Operators read this pointer at 1.5 m, against a white dial with dark marks. The short marks run from 54 to 60 mm radius and are 0.6 mm wide, at 3.4° pitch.

It is fixed to a turned brass hub with a 5 mm barrel. An 8 mm head lies in front, and the barrel is spread to 6.2 mm behind. The pointer's back is 4.3 mm in front of the dial, with the window 3.1 mm in front of that back.

At zero one edge rests on a 1.6 mm pin, 47 mm from the axis. The other end must pass the pin freely, since the pointer can travel 308°.

The gauge hangs upright, and only about 0.1 N mm of spring torque holds the gear teeth together. Weight out of balance must stay far below that. 20,000 a year.

Balance and low weight decide this part. I blank it from 0.5 mm aluminium 5052-H32 and paint it black for contrast.

The blade is 55.5 mm long, so its tip covers the inner quarter of the short marks and leaves the rest in view. It narrows from 4 mm to 0.6 mm, the width of a mark, so that a reading between marks can be judged.

The tail widens to about 14 mm and ends at 25.4 mm radius, well inside the zero pin. Its area moment is about 3,060 mm³ against the blade's 2,630. The difference weighs 0.006 N mm, a small fraction of the spring's 0.1.

A 9.6 mm eye surrounds the 5.1 mm hole, which gives the hub's head and its spread barrel a full ring of metal to clamp.

CAD program (CadQuery, mm):

```python
"""Pointer."""

import cadquery as cq

POINTER_T = 0.5
POINTER_EYE_D = 9.6
BLADE_L, BLADE_ROOT, BLADE_TIP = 55.5, 4, 0.6
WEIGHT_L, WEIGHT_ROOT, WEIGHT_W = 25.5, 2, 14
HUB_D = 5

weight = (
    cq.Workplane("XY")
    .polyline([
        (0, WEIGHT_ROOT / 2),
        (-WEIGHT_L, WEIGHT_W / 2),
        (-WEIGHT_L, -WEIGHT_W / 2),
        (0, -WEIGHT_ROOT / 2),
    ])
    .close()
    .extrude(POINTER_T)
    .intersect(cq.Workplane("XY").circle(WEIGHT_L - 0.1).extrude(POINTER_T))
)

blade = (
    cq.Workplane("XY")
    .polyline([
        (0, -BLADE_ROOT / 2),
        (BLADE_L, -BLADE_TIP / 2),
        (BLADE_L, BLADE_TIP / 2),
        (0, BLADE_ROOT / 2),
    ])
    .close()
    .extrude(POINTER_T)
)

pointer = (
    cq.Workplane("XY")
    .circle(POINTER_EYE_D / 2)
    .extrude(POINTER_T)
    .union(weight)
    .union(blade)
    .faces(">Z")
    .workplane(origin=(0, 0, 0))
    .hole(HUB_D + 0.1)
)

result = pointer
```
